Drivers of a works vehicle want a job card or score card in front of them, on a plate in the middle of the steering wheel. A clip has to hold it there.

- The plate is 3 mm acrylic, 150 wide and 183 high, reaching 88 mm above the wheel's centre.
- Two 4.8 mm tapping screws, 60 mm above the centre and 36 mm apart, fix plate and clip together.
- Cards are up to 0.5 mm thick. They are pushed in from below with one hand and must not blow out at 27 km/h.
- The clip must not scratch hands or crack the plate.
- Rain, sun and salt; thousands of insertions.
- One per vehicle, 2,000 a year.

One piece of spring sheet can be both fixing and spring, so there is nothing to hinge or lose. I choose stainless 301 spring steel, 0.8 mm thick and 60 mm wide, laser-cut and bent on the brake; it needs no coating.

The upper end lies flat under the two screws, with 5.5 mm holes. From there the sheet bows up 8 mm and comes down to a rounded nose 20 mm above the wheel's centre. Unscrewed, the nose would stand about 0.3 mm below the plate's face, so it presses. One degree at the first bend moves it by 0.6 mm, though, and could lift it clear: each clip must be tried on a gauge after bending, and its nose set 0.1 to 0.5 mm below the face.

The sheet is held only from the edge of the screw heads, 35 mm from the nose, and the bow makes it longer still. That leaves a stiffness of about 30 N/mm: some 8 N on the bare plate, and about 23 N with a 0.5 mm card, at 130 MPa. That grips a card and leaves the spring far from yielding.

Past the nose the edge turns up 4 mm. It guides the card in and keeps the cut edge off the plate. Its two corners face the hand that pushes the card in, and would scratch it if they were square, so they have 5 mm radii. These end 2 mm short of the nose's bend and leave the nose its full width. The laser leaves burrs that scratch too, so all the blank's edges are deburred before it is bent.

CAD program (CadQuery, mm):

```python
"""Card clip. Its nose stands a little lower than the plate, and so presses on it."""

import cadquery as cq

CARD_SCREWS = [(-18, 60), (18, 60)]
Z = cq.Vector(0, 0, 1)


def strip(line, t, r):
    """The edge view of sheet t thick about a middle line, with bends of inside radius r."""
    points, left, right = [cq.Vector(*p) for p in line], [], []
    heads = [(q - p).normalized() for p, q in zip(points, points[1:])]
    for p, a, b in zip(points, heads[:1] + heads, heads + heads[-1:]):
        off, turn = Z.cross(a + b) * (t / 2 / (1 + a.dot(b))), a.cross(b).z
        for side, q, inner in ((left, p + off, turn > 0), (right, p - off, turn < 0)):
            side.append((q.x, q.y, 0 if abs(turn) < 1e-6 else r if inner else r + t))
    return right + left[::-1]


corners = strip([(74, 0.4), (52, 0.4), (42, 8), (20, -0.25), (12, 4)], 0.8, 3.5)

clip = (
    cq.Workplane("YZ")
    .workplane(offset=-30)
    .polyline([(y, z) for y, z, radius in corners])
    .close()
    .extrude(60)
)
for y, z, radius in corners:
    if radius:
        clip = clip.edges(cq.selectors.NearestToPointSelector((0, y, z))).fillet(radius)
for x in (-30, 30):  # the lip's corners face the hand; all edges are deburred too
    clip = clip.edges(cq.selectors.NearestToPointSelector((x, 12, 4))).fillet(5)

screw_holes = cq.Workplane("XY").pushPoints(CARD_SCREWS).circle(5.5 / 2).extrude(1)

result = clip.cut(screw_holes)
```
